- Panel behind a beam where a machine's cables meet those from its cabinet.
- Datum: the beam's flat rear face, and the panel's underside.
- Beam: two M6 threads, 36 mm apart, 40 mm above the underside.
- Three power sockets: M25 thread, 31 mm flange, 30 mm nut across flats.
- Three feedback sockets: M17 thread, 22 mm flange, 22 mm nut across flats.
- The cabinet's plugs come from below, the machine's cables from above; fingers must reach every ring nut.
- It may stand out at most 100 mm from the beam.
- Load: 100 N up or down on any socket while plugging.
- It must be earthed through the beam.
- Clean hall, 20 a year.

One bend makes both faces that this needs: a leg against the beam and a level shelf for the sockets. It is laser-cut from 4 mm 5052-H32, which takes the 5 mm inside radius, then bent and anodised.

The shelf is 120 mm wide and reaches 90 mm. Power sockets stand in a row 36 mm from the beam, feedback sockets in a row at 70 mm, all 36 mm apart. That leaves 5 mm between the power flanges. The holes are 0.4 mm over the threads.

The weakest section is the power row, where three 25.4 mm holes leave 43.8 mm of sheet. 100 N on a feedback socket acts 34 mm further out and gives 29 N/mm².

The leg is 55 mm high with two 6.6 mm holes. Toothed washers under the screws bite through the anodising and earth it. The free corners are rounded to 5 mm.

The model, in CadQuery:

```python
"""Connector bracket."""

import cadquery as cq

CLEARANCE = {3: 3.4, 4: 4.5, 5: 5.5, 6: 6.6, 8: 9, 10: 11}
PANEL_T = 4
PANEL_BEND = 5
PANEL_CORNER = 5
PANEL_L = 120
PANEL_REACH = 90
PANEL_LEG = 55
POWER_SOCKET, SIGNAL_SOCKET, SOCKET_PLAY, SOCKET_PITCH, SOCKET_ROWS = (25, 31), (17, 22), 0.4, 36, (36, 70)  # M23 and M17: thread, flange

PANEL_SEATS = cq.Workplane("YZ", origin=(PANEL_T, 0, PANEL_LEG - 15))
POWER_SOCKETS, SIGNAL_SOCKETS = (cq.Workplane("XY", origin=(x, 0, PANEL_T)) for x in SOCKET_ROWS)

bracket = (
    cq.Workplane("XZ")
    .polyline([(0, 0), (PANEL_REACH, 0), (PANEL_REACH, PANEL_T), (PANEL_T, PANEL_T), (PANEL_T, PANEL_LEG), (0, PANEL_LEG)])
    .close()
    .extrude(PANEL_L / 2, both=True)
    .edges(cq.selectors.NearestToPointSelector((PANEL_T, 0, PANEL_T)))
    .fillet(PANEL_BEND)
    .edges(cq.selectors.NearestToPointSelector((0, 0, 0)))
    .fillet(PANEL_BEND + PANEL_T)
    .edges("(|Z and >X) or (|X and >Z)")
    .fillet(PANEL_CORNER)
)

bracket = (
    bracket
    .copyWorkplane(PANEL_SEATS)
    .rarray(SOCKET_PITCH, 1, 2, 1)
    .hole(CLEARANCE[6], PANEL_T)
    .copyWorkplane(POWER_SOCKETS)
    .rarray(1, SOCKET_PITCH, 1, 3)
    .hole(POWER_SOCKET[0] + SOCKET_PLAY, PANEL_T)
    .copyWorkplane(SIGNAL_SOCKETS)
    .rarray(1, SOCKET_PITCH, 1, 3)
    .hole(SIGNAL_SOCKET[0] + SOCKET_PLAY, PANEL_T)
)

result = bracket
```
